Fourteen shins a year are needed for a rigid-legged humanoid that stands on a classroom table, each carrying the knee above and covering the ankle below. With heights measured down from the knee joint on the leg's axis, the knee is 100 x 84 mm with 12 mm corners at 0 and sends down a lip 93 x 77 mm outside, 2 mm thick and 5 mm long, slotted 2.9 mm wide at front and back; the foot's flat top lies at 104 mm, 90 mm wide, from 42 mm before to 38 mm behind the axis, with two 8 mm pegs, 4 mm high, 26 mm to each side, and its instep slopes forward to 60 mm before the axis at 144 mm. An M6 rod on the axis clamps the stack, which bears up to 870 N, and the robot's middle plane is 93 mm away at the ankle.

The shin has to carry compression and hide a joint, so it is a hollow PETG print with 3 mm walls and a floor inside. The walls thin to about 2 mm on the shoulders of the side bulges, and to 1.2 mm at the ends of the groove under the front guard. It is printed on its upper rim, the face on which the knee seats. The floor then begins 100 mm above the bed and spans about 70 mm from the rod's web to the wall, so it needs support, which is pulled out through the rim.

The floor is 4 mm thick and rests on the foot's top at 104 mm. Two 8.5 mm holes in it take the pegs and fix the foot's direction. A 12 mm sleeve guides the rod, on a 2.4 mm web that fits the slots in the knee's lip. Near the top the walls have about 1,000 mm², so 870 N gives 0.9 MPa. The floor works harder, because the walls stand outside the foot's top: with that top's rounded edges, the load comes inward by 12 mm. If the floor did this without the web, along about 200 mm of front and back wall, it would bear 870 / 200 x 12 = 52 N mm per mm, or 6 x 52 / 4² = 20 MPa in bending. PETG yields at about 45 MPa, but the rod pulls for years, and under a lasting load PETG should bear no more than about a quarter of that, 11 MPa, so the floor alone would creep. The web is 100 mm high and far stiffer, and carries nearly all of the load: between wall and foot, 435 N at each end gives 435 / (100 x 2.4) = 1.8 MPa in shear, and over the foot's top, along about 70 mm, the web bears 870 / (70 x 2.4) = 5 MPa. So the floor holds.

Below the floor the walls run on as a skirt to 144 mm and cover the ankle. The instep comes further forward there than the skirt's front, so an arch is cut out for it. Side bulges widen the ankle to 156 mm, within the room to the middle plane. A raised guard with an arched lower edge marks the front.

CAD program (build123d, mm):

```python
"""Shin. z runs up the leg's axis, and z = 0 lies 36 mm above the knee joint; the front faces -y."""

import math
from functools import cache
from build123d import *

WALL = 3                         # of all shells
FIT = 0.25                       # a side, between printed pieces
HIP_Z, KNEE_TOP, KNEE_LOW, ANKLE_Z = 122, 35, -36, -140
THIGH_ROWS = [(KNEE_TOP, -47, 47, -42, 42, 10), (HIP_Z, -45, 45, -42, 44, 10)]
KNEE_ROWS = [(KNEE_LOW, -50, 50, -42, 42, 12), THIGH_ROWS[0]]
SHIN_ROWS = [(-180, -56, 56, -56, 50, 16), (-130, -54, 54, -52, 48, 16), (-80, -52, 52, -46, 45, 14), KNEE_ROWS[0]]
BULGE_ROWS = [(-180, -74, 74, -38, 38, 18), (-168, -78, 78, -40, 40, 20), (-148, -77, 77, -40, 40, 20), (-128, -75, 75, -37, 37, 20), (-108, -69, 69, -30, 30, 18), (-95, -59, 59, -22, 22, 14), (-87, -46, 46, -14, 14, 10)]
ARCH = [(-52, -181), (-50, -161, 8), (0, -137, 85), (50, -161, 8), (52, -181)]
SHIN_GUARD_HALF, SHIN_GUARD_Z, SHIN_GUARD_RISE = 27, (-95, -50), 6
SHIN_GUARD_Y = (-50.5, -44.2)              # its face, below and above
X, Y, Z = Vector(1, 0, 0), Vector(0, 1, 0), Vector(0, 0, 1)
RIB = 2.4
SLEEVE_D = 12
ROD_D = 6
ANKLE_PEGS = [(x, 0, ANKLE_Z) for x in (-26, 26)]
ADD = Mode.ADD
CUT = Mode.SUBTRACT
ON_END = (Align.CENTER, Align.CENTER, Align.MIN)
FAR = 400                        # beyond any piece
ALL = (-FAR, FAR)


def outline(points):
    """A closed wire through corners (u, v) or (u, v, radius)."""
    corners, spots = [Vector(p[0], p[1]) for p in points], []
    for k, p in enumerate(points):
        here = corners[k]
        a, b = (corners[k - 1] - here).normalized(), (corners[(k + 1) % len(points)] - here).normalized()
        r, half = (p[2] if len(p) > 2 else 0), math.acos(max(-1, a.dot(b))) / 2
        run = r / math.tan(half)
        spots.append((here + a * run, here + (a + b).normalized() * (r / math.sin(half) - r), here + b * run) if r else (here,))
    edges = []
    for spot, after in zip(spots, spots[1:] + spots[:1]):
        if len(spot) > 1:
            edges.append(Edge.make_three_point_arc(*spot))
        edges.append(Edge.make_line(spot[-1], after[0]))
    return Wire(edges)


def oblong(us, vs, r=0):
    return [(us[0], vs[0], r), (us[1], vs[0], r), (us[1], vs[1], r), (us[0], vs[1], r)]


def span(half, middle=0):
    return middle - half, middle + half


def slab(axis, points, ends):
    """An outline drawn out along an axis; its corners are (y, z) along x, (x, z) along y, (x, y) along z."""
    plane, way = {"x": (Plane.YZ, X), "y": (Plane.XZ, Y), "z": (Plane.XY, Z)}[axis]
    return Solid.extrude(Pos(way * ends[0]) * (plane * Face(outline(points))), way * (ends[1] - ends[0]))


def prism(axis, points, ends, mode=ADD):
    add(slab(axis, points, ends), mode=mode)


def pegs(d, places, way, length, mode=ADD):
    """Round bosses or holes that start at the places and run along the way."""
    with Locations(*(Plane(at, z_dir=way) for at in places)):
        Cylinder(d / 2, length, align=ON_END, mode=mode)


def skin(rows, wall=0, past=(0, 0), ruled=False):
    """A loft along z through rounded oblongs; with a wall, the room inside it. Its first and last rows move out by past."""
    out = math.copysign(1, rows[-1][0] - rows[0][0])
    shifts = [-out * past[0], *[0] * (len(rows) - 2), out * past[1]]
    return Solid.make_loft([Pos(0, 0, z + dz) * outline(oblong((x0 + wall, x1 - wall), (y0 + wall, y1 - wall), max(r - wall, 1)))
                            for (z, x0, x1, y0, y1, r), dz in zip(rows, shifts)], ruled)


@cache
def shin_body():
    with BuildPart() as p:
        add(skin(SHIN_ROWS))
        add(skin(BULGE_ROWS))
        h, (z, top), (low_y, top_y) = SHIN_GUARD_HALF, SHIN_GUARD_Z, SHIN_GUARD_Y
        arc = lambda dz: [(-h, z + dz), (0, z + dz + SHIN_GUARD_RISE * 1.6, 55), (h, z + dz)]
        guard = [*arc(0), (h + 3, top), (-h - 3, top)]
        add(slab("y", guard, (-FAR, 0)) & slab("x", [(top_y, top + 1), (low_y, z - 1), (low_y + 5, z - 1), (top_y + 3, top + 1)], ALL))
        prism("y", [*arc(0.5), *reversed(arc(-2))], (-FAR, -46.2), CUT)
    return p.part


def rod_guide(rows, zs):
    """A sleeve for the tie rod, on a rib from front to back."""
    add(slab("z", oblong(span(RIB / 2), ALL), zs) & skin(rows, WALL / 2))
    pegs(SLEEVE_D, [(0, 0, zs[0])], Z, zs[1] - zs[0])
    pegs(ROD_D + 0.6, [(0, 0, -FAR)], Z, 2 * FAR, CUT)


floor = (ANKLE_Z, ANKLE_Z + 4)
with BuildPart() as p:
    add(shin_body())
    add(skin(SHIN_ROWS, WALL, past=(1, 1)), mode=CUT)
    add(skin(BULGE_ROWS, WALL, past=(1, -WALL)), mode=CUT)
    prism("y", ARCH, (-FAR, -42), CUT)
    for rows in (SHIN_ROWS, BULGE_ROWS):
        add(skin(rows, WALL / 2) & slab("z", oblong(ALL, ALL), floor))
    rod_guide(SHIN_ROWS, (floor[1] - 1, KNEE_LOW))
    pegs(8 + 2 * FIT, ANKLE_PEGS, Z, 5, CUT)

result = p.part
```
